We need the ceiling plate of a bracket that hangs a painting robot in a spray booth. Measure from the centre line and the front of the bracket's upright plate.

- Ceiling: six M20 bolts, 180 mm either side of centre, at 90, 280 and 470 mm behind the datum. Washers are 37 mm.
- Joined below: the upright plate, 610 mm wide and 20 mm thick; two 8 mm gussets centred 235 mm either side, running from 20 to 515 mm behind; two 8 mm gussets in front, outer faces 305 mm from centre, running 138 mm forward.
- Room on the ceiling: 750 × 750 mm.

About 400 kg hangs from it. When the arm runs onto its end stop, one bolt may pull an estimated 8 kN. The air carries solvent and overspray. 400 a year.

The plate carries bolt pull across to the gussets, so bending beside a bolt sets its thickness. From bolt centre to gusset face is 51 mm. A strip about 139 mm wide works there (37 mm washer plus 51 mm each side), or 125 mm at the rear bolts, where the plate ends sooner. At 12 mm thick, 8,000 × 51 / (125 × 12² / 6) = 136 MPa, about 60% of the yield of S235.

S235 welds readily to the other plates, and a flat outline with six holes is a plain laser job. The holes are 22 mm for M20.

In front the plate is 650 mm wide, which leaves 20 mm outside the front gussets for a fillet weld. Behind the upright plate it tapers to 500 mm. At the rear gussets' ends 12 mm still remains outside them, and the plate runs 10 mm past them. The taper removes steel that would carry nothing. Overall it measures 650 × 665 mm, inside the ceiling room. Corners have 6 mm radii.

The model, in build123d:

```python
"""Bracket top."""

import math
from build123d import *

def grid(us, vs):
    return [(u, v) for u in us for v in vs]


TOP_T = 12
TOP_OUTLINE = [(-325, 140), (-325, -20), (-250, -525), (250, -525), (325, -20), (325, 140)]
CEILING_BORE, CEILING_HOLES = 22, grid((-180, 180), (-470, -280, -90))


def polygon(corners, broken=0):
    """A face through corners (u, v) or (u, v, radius); the sharp outside corners off the axis are chamfered by broken."""
    points = [Vector(*c[:2]) for c in corners]
    sense = sum(a.cross(b).Z for a, b in zip(points, [*points[1:], points[0]]))
    turns = []
    for k, (corner, here) in enumerate(zip(corners, points)):
        back, on = points[k - 1] - here, points[(k + 1) % len(points)] - here
        half = math.radians(back.get_angle(on)) / 2
        if len(corner) > 2:
            reach, middle = corner[2] / math.tan(half), (back.normalized() + on.normalized()).normalized()
            turns.append([here + back.normalized() * reach, here + middle * corner[2] * (1 / math.sin(half) - 1), here + on.normalized() * reach])
        elif broken and here.X and half < 0.9 and on.cross(back).Z * sense > 0 and min(back.length, on.length) > 2.2 * broken:
            turns.append([here + back.normalized() * broken, here + on.normalized() * broken])
        else:
            turns.append([here])
    if sense < 0:
        turns = [turn[::-1] for turn in reversed(turns)]
    edges = []
    for turn, following in zip(turns, [*turns[1:], turns[0]]):
        if len(turn) > 1:
            edges.append(Edge.make_three_point_arc(*turn) if len(turn) == 3 else Edge.make_line(*turn))
        edges.append(Edge.make_line(turn[-1], following[0]))
    return Face(Wire(edges))


def flat_piece(face, thickness, *hole_sets, window=None):
    """A piece cut from sheet, on z = 0."""
    with BuildPart() as sheet:
        extrude(face, thickness, dir=(0, 0, 1))
        if window:
            extrude(window, thickness, dir=(0, 0, 1), mode=Mode.SUBTRACT)
        for diameter, points in hole_sets:
            with Locations(*points):
                Hole(diameter / 2)
    return sheet.part


result = flat_piece(polygon([(*c, 6) for c in TOP_OUTLINE]), TOP_T, (CEILING_BORE, CEILING_HOLES))
```
